This deck divides a servo's gears from its motor and sensor. Datum: centre of the lower joint, z up, mm.

- Joints at z 0 and 6.2: 20.2 x 40.5 outside, neighbours 17.8 x 38.1 inside. Screws 2 mm at (±7.7, ±17.85).
- Motor below, y 9.6: body 17, face z 1.4, boss 5, M1.6 screws 11 apart, pinion 4.4 up to z 5.5.
- Sensor below, y -10.1: face z 1.4, boss 4, body 9.4 wide, ear undersides z -3.2, 0.7 thick, 2 mm screws 13.6 apart, shaft 3 up to z 11.
- Bearing 6 x 10 x 3 above it, underside z 5.8: 153 N sideways. Its outer ring turns in a 14 mm hub from z 5.8 up, which carries a 17.3 mm gear from z 7.4 up. Its twin sits in the upper neighbour.
- Bush 3.5 x 2, y 0.9, top z 4.25: 90 N.
- Pin 1.99, y 9.9, foot z 6.55: 15 N. A hat gear, bore 7.6, hub underside z 9.1, turns round its support.
- Gear 14.2, y 0.9, z 4.3 to 5.3, drops in from above.

50,000 yearly.

Seats on both faces at this volume point to a moulding, and the bearing load to glass-filled nylon, PA6-GF30. A 1.6 mm floor carries everything.

The bearing stands on a 5.99 mm stub, so its ring slides on, above a 6.8 mm post. Bending at the post's foot would be 153 x 3.3 / 29 = 17 MPa on its own; a 0.4 mm fillet and four ribs to the side walls stiffen it. The sensor's shaft passes through the middle.

The upper lip has 0.01 mm of play a side, since it lines up the two bearings. The lower lip has 0.1 mm. The motor's seat is 5.04 mm, because it sets the first gear centres.

A 7 mm hood covers the motor pinion and carries a 5 mm post for the pin, both inside the hat gear. Both are hollowed on a 7.23 mm radius about the bush, so the 14.2 mm gear drops past and meets the pinion through the opening. Two blocks take the sensor's screws and stop it turning.

The model, in build123d:

```python
"""Gear deck.

The origin is the centre of the lower joint. Names that end in _Z are heights above the underside of the servo's case, 20.2 mm below that origin.
"""

from typing import NamedTuple
from build123d import *

WIDTH = 20.2
LENGTH = 40.5
DECK_Z = 20.2
SEAM_Z = 26.4
CORNER_R = 0.6
SMALL_EDGE_R = 0.2
DRAFT, SHORT_DRAFT = 0.5, 1
WALL, INSIDE_R = 1.2, 0.3
INNER_W, INNER_L = WIDTH - 2 * WALL, LENGTH - 2 * WALL
LIP, LIP_H, LIP_PLAY, LIP_LEAD = 0.8, 0.8, 0.1, 0.3  # locating lips at both joints
COVER_LIP_PLAY = 0.01  # the lip under the top cover is a close pilot, which lines up the two bearings
PORT_D = 2.4  # screw channels in the corners of the lower neighbour
SCREW_DX, SCREW_DY = INNER_W - PORT_D, INNER_L - PORT_D
SCREW_HOLE_D = 2.2
SCREW_PILOT_D = 1.7
SCREW_PITCH = 0.6
POST_R = 2
BUSH_BOSS_D = 5.8


class Gear(NamedTuple):
    module: float
    teeth: int
    shift: float
    backlash: float
    z: float  # underside of the teeth
    face: float

    @property
    def pitch_d(self):
        return self.module * self.teeth

    @property
    def tip_d(self):
        return self.module * (self.teeth + 2 + 2 * self.shift)

    @property
    def root_d(self):
        return self.module * (self.teeth - 2.5 + 2 * self.shift)

    @property
    def top(self):
        return self.z + self.face


SHIFT = 0.4
PINION_LASH, OUTPUT_LASH, WHEEL_LASH = 0.01, 0.02, 0.04  # anodising gives the aluminium wheels 0.025 back
FIRST_LASH = 0.06  # the first mesh also takes up the motor's play in its seat
FINE, COARSE = 0.3, 0.4
MOTOR_PINION = Gear(FINE, 12, SHIFT, PINION_LASH, 23.5, 2.2)
WHEEL_1 = Gear(FINE, 46, -SHIFT, FIRST_LASH, 24.5, 1)
PINION_2 = Gear(FINE, 12, SHIFT, PINION_LASH, 31.1, 3.7)
WHEEL_3 = Gear(FINE, 48, -SHIFT, WHEEL_LASH, 31.4, 3.2)
PINION_3 = Gear(COARSE, 13, SHIFT, PINION_LASH, 27.6, 3.8)
OUTPUT_WHEEL = Gear(COARSE, 42, -SHIFT, OUTPUT_LASH, PINION_3.z, 3.5)
OUTPUT_Y = -10.1
CENTRE_Y = OUTPUT_Y + (OUTPUT_WHEEL.pitch_d + PINION_3.pitch_d) / 2  # the bush
FAR_Y = CENTRE_Y + (WHEEL_3.pitch_d + PINION_2.pitch_d) / 2  # the pin
MOTOR_Y = CENTRE_Y + (WHEEL_1.pitch_d + MOTOR_PINION.pitch_d) / 2
BORE_D = 2
PIN_PLAY = 0.01  # of the ground pins in the cover's bushes, and in the second pinion once it is pressed in
PIN_D, CENTRE_PIN_L, FAR_PIN_L = BORE_D - PIN_PLAY, 14.3, 10
PLASTIC_PRESS = 0.02  # in nylon: the knurled bushes and the far pin, which is caught at both ends
END_PLAY = 0.05
LEAD = 0.15
HAT_TOP = 1.5
HAT_SPIGOT_OUT = 0.3
BUSH_D, BUSH_L = 3.5, 2
DECK_BUSH_Z = WHEEL_1.z - END_PLAY - BUSH_L
PIN_TOP_Z = DECK_BUSH_Z + CENTRE_PIN_L
BEARING_BORE = 6
LOWER_BEARING_Z = 26
RING_SLIP = 0.01
FLOOR_UNDER_Z, FLOOR_Z, PILOT_PLAY = 22.6, 24.2, 0.05
MOTOR_PILOT_PLAY = 0.02  # the motor's seat sets the centres of the first mesh
HOOD_D, HOOD_Z, HOOD_ROOF_Z, FAR_POST_D, GEAR_GAP = 7, 26.9, 25.9, 5, 0.15
FAR_POST_Z = PINION_2.z - HAT_TOP - HAT_SPIGOT_OUT - END_PLAY
OUTPUT_POST_D, OUTPUT_POST_Z, POST_FOOT_R = 6.8, 28.9, 0.4
POST_RIB_T, POST_RIB_Z, POST_RIB_ANGLES, POST_RIB_R = 1.4, 25.7, (14, -24), 0.5
MOTOR_Z = 21.6
MOTOR_PILOT_D = 5
MOTOR_SCREW_DX = 11
MOTOR_HOLE_D = 1.8
MOTOR_BAY = 8
POT_W = 9.4
POT_H = 4.6
POT_PILOT_D = 4
POT_PILOT_H = 1
POT_Z, POT_COLLAR_D = MOTOR_Z, 7.2  # its face lies on a collar under the floor, which takes its pilot
POT_SHAFT_D = 3
POT_TIP_Z = 31.2
POT_SCREW_DX, POT_SCREW_L, POT_EAR_T, POT_BLOCK, POT_PLAY = 13.6, 5, 0.7, 4.1, 0.1
POT_BACK_Z = POT_Z - POT_H
BOOT_FLANGE_W = 7
BOOT_INNER_T = 1
UP = (Align.CENTER, Align.CENTER, Align.MIN)


def levels(base):
    """Sketch planes by their height in the case, for a piece whose origin lies at the height base."""
    return lambda z, down=False: Plane((0, 0, z - base), x_dir=(1, 0, 0) if not down else (-1, 0, 0), z_dir=(0, 0, -1 if down else 1))


def top_edges(builder):
    return builder.faces().sort_by(Axis.Z)[-1].outer_wire().edges()


def bottom_edges(builder):
    return builder.faces().sort_by(Axis.Z)[0].outer_wire().edges()


def long_edges(edges):
    return [edge for edge in edges if edge.length > WIDTH / 2]


def drafted(sketch, plane, depth):
    """A prism that narrows away from that plane."""
    prism = Solid.extrude(plane * sketch.face(), plane.z_dir * depth)
    return prism.draft([f for f in prism.faces() if abs(f.normal_at().Z) < 0.5], plane, DRAFT)


def pocket(sketch, plane, depth):
    """A moulded pocket that opens on that plane: drafted, with a radius round its floor."""
    prism = drafted(sketch, plane, depth)
    return prism.fillet(INSIDE_R, prism.faces().sort_by(Axis(plane.origin, plane.z_dir))[-1].edges())


def lip_outline(play=LIP_PLAY):
    """The outside of a locating lip; its corners are open for the screws."""
    with BuildSketch() as lip:
        Rectangle(INNER_W - 2 * play, INNER_L - 2 * play)
        with GridLocations(INNER_W, INNER_L, 2, 2):
            RectangleRounded(2 * PORT_D, 2 * PORT_D, PORT_D / 2, mode=Mode.SUBTRACT)
    return lip.sketch


def room_outline(inset, motor_bays=False, boot_bay=False):
    """The room inside the walls, less the four screw posts; in a bay the wall has no lip."""
    post = 2 * POST_R + PORT_D
    with BuildSketch() as room:
        Rectangle(INNER_W - 2 * inset, INNER_L - 2 * inset)
        if motor_bays:
            with Locations((0, MOTOR_Y)):
                Rectangle(INNER_W, MOTOR_BAY)
                Rectangle(MOTOR_BAY, INNER_L - 2 * MOTOR_Y)
        if boot_bay:
            with Locations((0, -INNER_L / 2)):
                Rectangle(BOOT_FLANGE_W + 0.4, 2 * BOOT_INNER_T, align=(Align.CENTER, Align.MIN))
        with GridLocations(INNER_W, INNER_L, 2, 2):
            RectangleRounded(post, post, POST_R, mode=Mode.SUBTRACT)
    return room.sketch


at = levels(DECK_Z)
lip_bottom, lip_top = DECK_Z - LIP_H, SEAM_Z + LIP_H
with BuildPart() as deck:
    with BuildSketch(at(DECK_Z)):
        RectangleRounded(WIDTH, LENGTH, CORNER_R)
    extrude(amount=SEAM_Z - DECK_Z, taper=DRAFT)
    extrude(at(lip_bottom) * lip_outline(), amount=LIP_H)
    extrude(at(SEAM_Z) * lip_outline(COVER_LIP_PLAY), amount=LIP_H)
    chamfer(long_edges(top_edges(deck) + bottom_edges(deck)), LIP_LEAD)
    add(pocket(room_outline(LIP + LIP_PLAY), at(lip_top, down=True), lip_top - FLOOR_Z), mode=Mode.SUBTRACT)
    add(pocket(room_outline(LIP + LIP_PLAY, motor_bays=True), at(lip_bottom), FLOOR_UNDER_Z - lip_bottom), mode=Mode.SUBTRACT)
    with Locations(at(lip_bottom)), GridLocations(SCREW_DX, SCREW_DY, 2, 2):
        Cylinder(SCREW_HOLE_D / 2, lip_top - lip_bottom, align=UP, mode=Mode.SUBTRACT)

    # seats of the motor and the potentiometer, and the boss under the centre bush
    with BuildSketch(at(FLOOR_UNDER_Z, down=True)):
        with Locations((0, MOTOR_Y)):
            Circle(HOOD_D / 2)
            SlotCenterToCenter(MOTOR_SCREW_DX, 2 * MOTOR_HOLE_D)
        with Locations((0, CENTRE_Y)):
            Circle(BUSH_BOSS_D / 2)
        with Locations((0, OUTPUT_Y)):
            Circle(POT_COLLAR_D / 2)
    extrude(amount=FLOOR_UNDER_Z - MOTOR_Z, taper=SHORT_DRAFT)
    with Locations(at(MOTOR_Z)), Locations((0, MOTOR_Y)), GridLocations(MOTOR_SCREW_DX, 0, 2, 1):
        Cylinder(MOTOR_HOLE_D / 2, FLOOR_Z - MOTOR_Z, align=UP, mode=Mode.SUBTRACT)
    with Locations(at(DECK_BUSH_Z)), Locations((0, CENTRE_Y)):
        Cylinder(BUSH_D / 2, BUSH_L, align=UP, mode=Mode.SUBTRACT)
    chamfer(deck.edges(Select.LAST).filter_by(GeomType.CIRCLE).sort_by(Axis.Z)[-1], LEAD)

    # hood over the motor pinion, and the far pin's post on it; both are hollowed so that gear 1 drops straight past
    for diameter, top in ((HOOD_D, HOOD_Z), (FAR_POST_D, FAR_POST_Z)):
        with BuildSketch(at(FLOOR_Z)):
            with Locations((0, FAR_Y)):
                Circle(diameter / 2)
            with Locations((0, CENTRE_Y)):
                Circle(WHEEL_1.tip_d / 2 + GEAR_GAP, mode=Mode.SUBTRACT)
        extrude(amount=top - FLOOR_Z, taper=DRAFT)
    with BuildSketch(at(MOTOR_Z)), Locations((0, MOTOR_Y)):
        Circle(MOTOR_PILOT_D / 2 + MOTOR_PILOT_PLAY)
    extrude(amount=HOOD_ROOF_Z - MOTOR_Z, taper=DRAFT, mode=Mode.SUBTRACT)
    with Locations(at(PIN_TOP_Z - FAR_PIN_L)), Locations((0, FAR_Y)):
        Cylinder((PIN_D - PLASTIC_PRESS) / 2, FAR_PIN_L, align=UP, mode=Mode.SUBTRACT)
    chamfer(deck.edges(Select.LAST).filter_by(GeomType.CIRCLE).sort_by(Axis.Z)[-1], LEAD)

    # post of the lower bearing, ribbed to the side walls; the potentiometer's shaft runs up through it
    with BuildSketch(at(LOWER_BEARING_Z, down=True)), Locations((0, OUTPUT_Y)):
        Circle(OUTPUT_POST_D / 2)
    extrude(amount=LOWER_BEARING_Z - FLOOR_Z, taper=-DRAFT)
    fillet(deck.edges(Select.LAST).filter_by(GeomType.CIRCLE).sort_by(Axis.Z)[0], POST_FOOT_R)
    with BuildSketch(mode=Mode.PRIVATE) as ribs:
        with Locations((0, OUTPUT_Y)):
            Circle(OUTPUT_POST_D / 2 + SMALL_EDGE_R)
            for angle in POST_RIB_ANGLES:
                Rectangle(WIDTH, POST_RIB_T, rotation=angle, align=(Align.MIN, Align.CENTER))
                Rectangle(WIDTH, POST_RIB_T, rotation=180 - angle, align=(Align.MIN, Align.CENTER))
        Rectangle(INNER_W - LIP, INNER_L - LIP, mode=Mode.INTERSECT)
        fillet([v for v in ribs.vertices() if abs(v.X) < OUTPUT_POST_D], POST_RIB_R)
    add(drafted(ribs.sketch, at(FLOOR_Z), POST_RIB_Z - FLOOR_Z))
    with Locations(at(LOWER_BEARING_Z)), Locations((0, OUTPUT_Y)):
        Cylinder((BEARING_BORE - RING_SLIP) / 2, OUTPUT_POST_Z - LOWER_BEARING_Z, align=UP)
    chamfer(deck.edges(Select.LAST).filter_by(GeomType.CIRCLE).sort_by(Axis.Z)[-1], LIP_LEAD)
    with Locations(at(POT_Z)), Locations((0, OUTPUT_Y)):
        Cylinder(POT_PILOT_D / 2 + PILOT_PLAY, POT_PILOT_H + 0.1, align=UP, mode=Mode.SUBTRACT)
    with BuildSketch(at(POT_Z)), Locations((0, OUTPUT_Y)):
        Circle(POT_SHAFT_D / 2 + 0.17)
    extrude(amount=POT_TIP_Z - POT_Z, taper=DRAFT, mode=Mode.SUBTRACT)

    # two blocks clock the potentiometer and take its screws
    with BuildSketch(at(FLOOR_UNDER_Z, down=True)):
        with Locations((0, OUTPUT_Y)), GridLocations(POT_SCREW_DX, 0, 2, 1):
            RectangleRounded(POT_SCREW_DX - POT_W - 2 * POT_PLAY, POT_BLOCK, CORNER_R)
    extrude(amount=FLOOR_UNDER_Z - POT_BACK_Z - POT_EAR_T, taper=DRAFT)
    with Locations(at(POT_BACK_Z)), Locations((0, OUTPUT_Y)), GridLocations(POT_SCREW_DX, 0, 2, 1):
        Cylinder(SCREW_PILOT_D / 2, POT_SCREW_L + SCREW_PITCH, align=UP, mode=Mode.SUBTRACT)

result = deck.part
```
